- One layer of a servo rotor's core, carrying the field between magnets; 98 a motor, 1.96 million a year.
- Shaft: Ø36.04 js5, with a keyway 6 wide and 2.2 deep.
- Magnets: eight round the core, each 42° wide, with a curved seat of radius 28.5. They are glued on and need locating sideways.
- Two magnet rows, 25 mm each, must sit 7.5° apart to cancel cogging. Both rows use this same part.
- The stator sheet around it is 0.5 mm electrical steel with a Ø74 bore.
- Each row's sheets must hold together before fitting. A row is 49 of these and one end sheet, a separate part with four through holes that take the last sheet's pegs. The end sheets meet in the middle of the core.
- 2,500 rpm, 15 N·m peak.

At Ø57 this sheet fits inside the stator's Ø74 bore, so it is stamped from the disc that falls out there: the same 0.5 mm M400-50A, at no extra strip.

The bore is Ø36 +0.025/−0.045, always a slight press on the shaft. A tab 2 mm deep enters the keyway and sets the angle.

The tab stands 3.75° off a magnet's centre. Turn one stack over and its magnets move to the other side of the tab, which gives the 7.5° with a single shape.

Eight ribs, 1.3 mm wide and 0.8 mm high, fill most of the 1.5 mm gaps between the magnets and locate them during gluing. Four half-sheared Ø3 pegs on radius 23 lock each sheet to the next. Four Ø3 holes lie between them.

The part in FreeCAD (millimetres):

```python
"""Rotor lamination."""

import FreeCAD as App
import Part
from FreeCAD import Vector

KEY_W = 6
SHEET_T = 0.5
PEG_D = 3
LOCK_D = 3
LOCK_H = 0.25
LOCKS = 4
ROTOR_LOCK_R = 23
POLES = 8
SKEW = 7.5
ROTOR_CORE_D = 57
ROTOR_BORE = 36
POLE_RIB_W = 1.3
POLE_RIB_H = 0.8
TAB_DEPTH = 2

Z = Vector(0, 0, 1)


def polar(shape, radius, count, start_angle=0):
    """Copies of a shape spaced evenly round the z axis."""
    moved = shape.translated(Vector(radius, 0, 0))
    return [moved.rotated(Vector(), Z, start_angle + i * 360 / count) for i in range(count)]


def rounded_plate(length, width, radius):
    """A plate as thick as the sheet, centred on the z axis, with its upright edges rounded."""
    box = Part.makeBox(length, width, SHEET_T, Vector(-length / 2, -width / 2, 0))
    return box.makeFillet(radius, [e for e in box.Edges if e.BoundBox.ZLength > SHEET_T / 2])


def rotor_section():
    """The key tab lies on +x and the poles half the skew off it, so that a stack turned over gives the other row."""
    rib = rounded_plate(2 * POLE_RIB_H, POLE_RIB_W, 0.3)
    core = Part.makeCylinder(ROTOR_CORE_D / 2, SHEET_T)
    core = core.fuse(polar(rib, ROTOR_CORE_D / 2, POLES)).removeSplitter()
    core = core.rotated(Vector(), Z, 180 / POLES + SKEW / 2)
    core = core.cut(Part.makeCylinder(ROTOR_BORE / 2, SHEET_T))
    tab = rounded_plate(2 * TAB_DEPTH, KEY_W - 0.05, 0.5)
    core = core.fuse(tab.translated(Vector(ROTOR_BORE / 2, 0, 0))).removeSplitter()
    peg = Part.makeCylinder(PEG_D / 2, SHEET_T)
    return core.cut(polar(peg, ROTOR_LOCK_R, LOCKS, 180 / LOCKS))


lock_r = ROTOR_LOCK_R
end = False

sheet = rotor_section()
dent = Part.makeCylinder(LOCK_D / 2, SHEET_T if end else LOCK_H)
sheet = sheet.cut(polar(dent, lock_r, LOCKS))
if not end:
    lock = Part.makeCylinder(LOCK_D / 2, LOCK_H, Vector(0, 0, SHEET_T))
    sheet = sheet.fuse(polar(lock, lock_r, LOCKS)).removeSplitter()

result = sheet
Part.show(result)
```
